- Adjustable stop that sets a tube pump's roller gap to one of two values. A screwdriver turns it half a turn from the front, with the clamp open and the load off.
- Datum: the head's front face and the selector's axis, mm. A cover closes the face.
- The head has a Ø10 mouth to 7 deep, a 20° cone from Ø9, then an 8 bore to 23.5 deep. Behind that is open room to 45.5.
- Round the mouth is a half-round recess, radius 8.8 and 7 deep. Its straight edge, 1.5 above the axis, must stop the turn at both ends.
- A yoke, 25.5 to 35.5 deep, presses upwards on the part. Its top must stop 3.8 below the axis on one setting and 2.7 on the other.
- Load: up to 254 N, which must not turn the part.
- Vibration must not turn it either. 300 a year.

The two stop heights, 3.8 and 2.7 mm, are met by a 6.5 mm eccentric with 0.55 mm throw: 3.25 ± 0.55. Half a turn apart, both settings put the load straight through the axis, so it has no lever to turn the part. The eccentric's furthest point is 3.8 mm out, inside the 3.98 mm radius of the body, so the piece slides in from the front.

I turn it from 303 bar. A 2 mm groove, 5.5 mm in diameter, takes a 1.5 mm O-ring. The bore squeezes the ring by 17 %, which brakes the part. A cross hole takes a pressed 3 mm pin that swings in the recess and meets its edge at each end. A clip groove just behind the bore keeps the part in.

That groove is the weakest section: 254 N × 6.95 mm on 6 mm diameter gives 83 MPa. The front end has a 1.5 mm screwdriver slot.

The model, in CadQuery:

```python
"""Gap selector. z runs along its axis into the head, whose front face is at z = 3; x is up when the yoke stops 3.8 below the axis."""

import cadquery as cq

PLATE_T = 3
SMALL_PIN_D = 3
SMALL_PIN_HOLE = 2.97
ROOM_Y = 26.5
CLIP_T = 0.7
SELECTOR_D, SELECTOR_PLAY, SELECTOR_YS, ECCENTRIC_Y, ECCENTRIC_D, THROW = 8, 0.04, (PLATE_T + 0.3, 39), 28, 6.5, 0.55
DIAL_FLOOR = 10
DRIVER_SLOT_W = 1.5
DRIVER_SLOT_DEPTH = 2
POINTER_Y = DIAL_FLOOR - 0.1 - SMALL_PIN_D / 2
O_RING_Y = 15
O_RING_BORE = 5.5
O_RING_GROOVE = 2
SELECTOR_CLIP_D = 6
SELECTOR_GROOVES = [(O_RING_Y - O_RING_GROOVE / 2, O_RING_BORE, O_RING_GROOVE), (ROOM_Y + 0.05, SELECTOR_CLIP_D, CLIP_T + 0.05)]  # start, diameter, width


def ring(bore, outside, length):
    return cq.Workplane("XY").circle(outside / 2).circle(bore / 2).extrude(length)


r = (SELECTOR_D - SELECTOR_PLAY) / 2
selector = (
    cq.Workplane("XY", origin=(0, 0, SELECTOR_YS[0]))
    .circle(r)
    .extrude(ECCENTRIC_Y - SELECTOR_YS[0])
)
for y, d, width in SELECTOR_GROOVES:
    selector = selector.cut(ring(d, SELECTOR_D, width).translate((0, 0, y)))

eccentric = (
    cq.Workplane("XY", origin=(-THROW, 0, ECCENTRIC_Y))
    .circle(ECCENTRIC_D / 2)
    .extrude(SELECTOR_YS[1] - ECCENTRIC_Y)
)
driver_slot = (
    cq.Workplane("XY", origin=(0, 0, SELECTOR_YS[0]))
    .rect(DRIVER_SLOT_W, SELECTOR_D)
    .extrude(DRIVER_SLOT_DEPTH)
)
pointer_hole = (
    cq.Workplane("XZ", origin=(0, 0, POINTER_Y))
    .circle(SMALL_PIN_HOLE / 2)
    .extrude(SELECTOR_D, both=True)
)

result = selector.union(eccentric).cut(driver_slot).cut(pointer_hole)
```
